- Gives the lid of a sheet-aluminium control box something to screw and seal against.
- Datum: the middle of the box's open top. Inside its 2 mm walls the box measures 136 x 291 mm.
- The lid has eight M4 screws at x ±62 and y ±46.5 and ±139.5. Each reaches 7.2 mm below the box's top edge.
- A soft foam gasket, 3 mm thick, is squeezed to 2 mm between lid and box.
- Circuit boards of 104 x 100 mm go in through the top. In place they reach 136 mm from the middle along y, and can be slid there once inside.
- Rain; the lid is opened for service.
- 25 a year.

The box's 2 mm walls are too thin to tap or to seat a gasket, so a flat frame is welded inside them, flush with the top.

It is 6 mm thick, which gives an M4 screw one and a half diameters of thread, sound in aluminium that is opened now and then. The width is 12 mm, with the screws on its centreline: 4 mm of metal stays on each side of the thread, and the gasket gets a broad seat.

The opening is then 112 x 267 mm. A 104 mm board passes with 4 mm each side. The rim overhangs the boards' final place by 2.5 mm at the ends, so they go in nearer the middle and slide outward.

The frame is laser-cut from the same 5052 as the box, so the two weld together cleanly. The eight threads are drilled and tapped afterwards, because welding would shift them.

CAD program (CadQuery, mm):

```python
"""Box rim. Its underside is z = 0; its top, z = 6, is level with the box's open top."""

import cadquery as cq

BOX = (140, 295, 89)
BOX_T = 2
BOX_RIM = 12
BOX_RIM_T = 6
LID_SCREWS = [(x * 62, y * 139.5) for x in (-1, 1) for y in (-1, -1 / 3, 1 / 3, 1)]
BOX_IN = (BOX[0] - 2 * BOX_T, BOX[1] - 2 * BOX_T)


def box_rim(outside, hole):
    opening = (
        cq.Workplane("XY")
        .rect(BOX_IN[0] - 2 * BOX_RIM, BOX_IN[1] - 2 * BOX_RIM)
        .extrude(BOX_RIM_T)
        .edges("|Z")
        .fillet(4)
    )
    return (
        cq.Workplane("XY")
        .rect(*outside)
        .extrude(BOX_RIM_T)
        .cut(opening)
        .pushPoints(LID_SCREWS)
        .circle(hole / 2)
        .cutThruAll()
    )


rim = box_rim(BOX_IN, 4)  # M4

result = rim
```
